- Upper half of a small petrol UAV's body, bonded along its lower edge to the lower half. Datum: x aft from the nose, z up from that joint.
- Half widths at the joint: 88 mm at x = 100, 138 at 380, 140 at 600, 131 at 1000, 102 at 1410.
- A nose cap joins at x = 12, and the engine bulkhead ends at x = 1410 and needs 135 mm of height.
- A 32 mm wing tube crosses at x = 1031, z = 101; a wing lead crosses at x = 1100, z = 90.
- Right side: four 20 mm panel fittings at x = 195, 230, 265 and 380, z = 30, and a 10 mm fuel valve at x = 800, z = 36. Both sides: 6 mm ports at x = 470, z = 40.
- A tank 320 x 154 x 138 mm must lift out ahead of x = 765, and an ignition unit, 70 x 46 mm, at x = 1206.
- Outdoors in sun; 60 a year.

This is a doubly curved shell 1.4 m long, needed 60 times a year, too few to pay for costly moulds. I form it from ASA sheet, which stands sunlight, and trim it on a router. The wall is 1.6 mm. The sides lean in by 3 degrees so that the shell leaves its tool.

Two openings give the access. The front one takes everything above z = 110 from the nose to x = 765. The tank stands behind it, from x = 843 to 1163, so it first slides forward and then lifts out. The rear one, from x = 1000 to 1260 above z = 140, lies over the ignition unit. The band left between them ties the sides together ahead of the wing tube.

The wing tube gets 32.5 mm holes, and the lead 16 mm. Round ports for switches, static air and fuel are cut square to the skin, so that their flanges sit flat. The lower edge stands back 0.08 mm from the joint.

The part in CadQuery (millimetres):

```python
"""Pod deck."""

import math
import cadquery as cq

TRIM = 0.08
SIDES = (-1, 1)
NOSE_X, NOSE_Z, POD_PITCH = 10, 273, 2.5
POD_START, POD_END, POD_WALL, POD_DRAFT = 12, 1410, 1.6, 3
POD_ROWS = [  # x, half width, height, depth, fullness above, fullness below
    (0, 0, 0, 0, 0.1, 0.1),
    (25, 43, 48, 37, 0.1, 0.2),
    (100, 88, 113, 74, 0.1, 0.4),
    (220, 121, 173, 98, 0.15, 0.6),
    (380, 138, 195, 111, 0.25, 0.8),
    (600, 140, 180, 118, 0.45, 0.9),
    (800, 137, 164, 119, 0.65, 0.9),
    (1000, 131, 156, 111, 0.8, 0.9),
    (1200, 120, 152, 87, 0.85, 0.9),
    (1410, 102, 150, 46, 0.85, 0.9),
]
CANOPY_END, CANOPY_SILL = 765, 110
HATCH_X, HATCH_SILL = (1000, 1260), 140
SWITCH_X, SWITCH_Z, SWITCH_D = (195, 230, 380, 265), 30, 20  # on the right side: a master switch for each pack, stop switch, charging socket
STATIC_AT = (470, 40)
STATIC_D = 6
FILL_AT = (800, 36)
FILL_D = 10
HINGE_X, WING_Z, DIHEDRAL = 1190, 404, 2
ROOT_Y = 150
JOINER_X = 1036
JOINER_Z = 419
SLEEVE_D = 32
ROOT_PLUG_X = -85
POD = cq.Plane.XY(origin=(NOSE_X, 0, NOSE_Z)).rotated((0, -POD_PITCH, 0))
WING = cq.Plane.XY(origin=(HINGE_X, 0, WING_Z)).rotated((DIHEDRAL, 0, 0))

JOINER_IN_POD = POD.toLocalCoords(cq.Vector(JOINER_X, 0, JOINER_Z))
ROOT_LEVEL = WING.toWorldCoords((0, ROOT_Y, 2))
ROOT_CABLE = POD.toLocalCoords(cq.Vector(HINGE_X + ROOT_PLUG_X, 0, ROOT_LEVEL.z))


def spline_at(xs, ys, x):
    """The natural cubic spline through xs and ys, at x."""
    n = len(xs) - 1
    h = [b - a for a, b in zip(xs, xs[1:])]
    up, rest, bend = [0] * n, [0] * n, [0] * (n + 1)
    for i in range(1, n):
        pivot = 2 * (h[i - 1] + h[i]) - h[i - 1] * up[i - 1]
        up[i] = h[i] / pivot
        rest[i] = (6 * ((ys[i + 1] - ys[i]) / h[i] - (ys[i] - ys[i - 1]) / h[i - 1]) - h[i - 1] * rest[i - 1]) / pivot
    for i in range(n - 1, 0, -1):
        bend[i] = rest[i] - up[i] * bend[i + 1]
    i = min(max(sum(v <= x for v in xs) - 1, 0), n - 1)
    a, b = (xs[i + 1] - x) / h[i], (x - xs[i]) / h[i]
    return a * ys[i] + b * ys[i + 1] + ((a**3 - a) * bend[i] + (b**3 - b) * bend[i + 1]) * h[i] ** 2 / 6


def row_at(rows, x, inset=0, sizes=3, warp=float):
    """A table's row at x; its first sizes are taken inset further in, square to the surface."""
    xs = [warp(r[0]) for r in rows]
    columns = [[r[k] for r in rows] for k in range(1, len(rows[0]))]
    row = [spline_at(xs, c, warp(x)) for c in columns]
    slopes = [(spline_at(xs, c, warp(x + 0.01)) - v) / 0.01 for c, v in zip(columns[:sizes], row)]
    return [v - inset * math.hypot(1, s) for v, s in zip(row, slopes)] + row[sizes:]


def steps(first, last, count):
    return [first + (last - first) * k / (count - 1) for k in range(count)]


def on_curve(poles, t):
    n = len(poles) - 1
    return [sum(math.comb(n, k) * t**k * (1 - t) ** (n - k) * p[i] for k, p in enumerate(poles)) for i in range(len(poles[0]))]


def crossing(poles, axis, value, first=0.0, last=1.0):
    """The point of a Bezier curve at which one coordinate has that value."""
    rising = on_curve(poles, last)[axis] > on_curve(poles, first)[axis]
    for _ in range(36):
        t = (first + last) / 2
        first, last = (t, last) if (on_curve(poles, t)[axis] < value) == rising else (first, t)
    return on_curve(poles, t)


def arch(half, high, fullness, shoulder, rise=0.9):
    """Poles (y, z) of half a cross-section. Fullness 0.1 is an ellipse, 1 nearly a box."""
    side = [(half, 0), (shoulder, rise * high), (fullness * shoulder, (1.6 - rise / 2) * high)]
    return [(-y, z) for y, z in side] + side[::-1]


def pod_arch(x, inset=0):
    half, high, _, above, _ = row_at(POD_ROWS, x, inset, warp=math.sqrt)
    return arch(half, high, above, half - 0.9 * high * math.sin(math.radians(POD_DRAFT)))


def pod_section(x):
    """The wall's outer and inner curves at x, joined at their ends."""
    outer, inner = [[cq.Vector(x, y, z) for y, z in pod_arch(x, inset)] for inset in (0, POD_WALL)]
    return cq.Wire.assembleEdges(
        [
            cq.Edge.makeBezier(outer),
            cq.Edge.makeLine(outer[-1], inner[-1]),
            cq.Edge.makeBezier(inner),
            cq.Edge.makeLine(inner[0], outer[0]),
        ]
    )


def block(x, z):
    """A box between the pairs of limits, wider than the pod."""
    return (
        cq.Workplane("XY")
        .box(x[1] - x[0], 300, z[1] - z[0], centered=(False, True, False))
        .translate((x[0], 0, z[0]))
    )


POD_STATIONS = steps(0, POD_START, 5)[1:-1] + [root**2 for root in steps(math.sqrt(POD_START), math.sqrt(POD_END), 34)]


def on_pod(x, z, side=1):
    """A plane on the pod's skin, at a given z."""

    def point(x, shift=0):
        v, w = crossing(pod_arch(x), 1, z + shift, 0.5, 1)
        return cq.Vector(x, side * v, w)

    along = point(x + 0.5) - point(x - 0.5)
    normal = along.cross(point(x, 0.5) - point(x, -0.5))
    return cq.Plane(origin=point(x), xDir=along, normal=normal)


SWITCHES = [on_pod(x, SWITCH_Z) for x in SWITCH_X]
STATIC_PORTS, FILL_VALVE = [on_pod(*STATIC_AT, side=side) for side in SIDES], on_pod(*FILL_AT)
DECK_PORTS = [*((place, SWITCH_D) for place in SWITCHES), *((place, STATIC_D) for place in STATIC_PORTS), (FILL_VALVE, FILL_D)]
DECK_HOLES = [(JOINER_IN_POD, SLEEVE_D + 0.5), (ROOT_CABLE, 16)]  # through both sides

part = (
    cq.Workplane(obj=cq.Solid.makeLoft([pod_section(x) for x in POD_STATIONS]))
    .intersect(block((POD_START, POD_END - TRIM), (TRIM, 220)))
    .cut(block((0, CANOPY_END), (CANOPY_SILL, 220)))
    .cut(block(HATCH_X, (HATCH_SILL, 220)))
)
for centre, d in DECK_HOLES:
    part = part.cut(cq.Workplane("XZ").center(centre.x, centre.z).circle(d / 2).extrude(150, both=True))
for place, d in DECK_PORTS:
    part = part.cut(cq.Workplane(place).circle(d / 2).extrude(6, both=True))

result = part
```
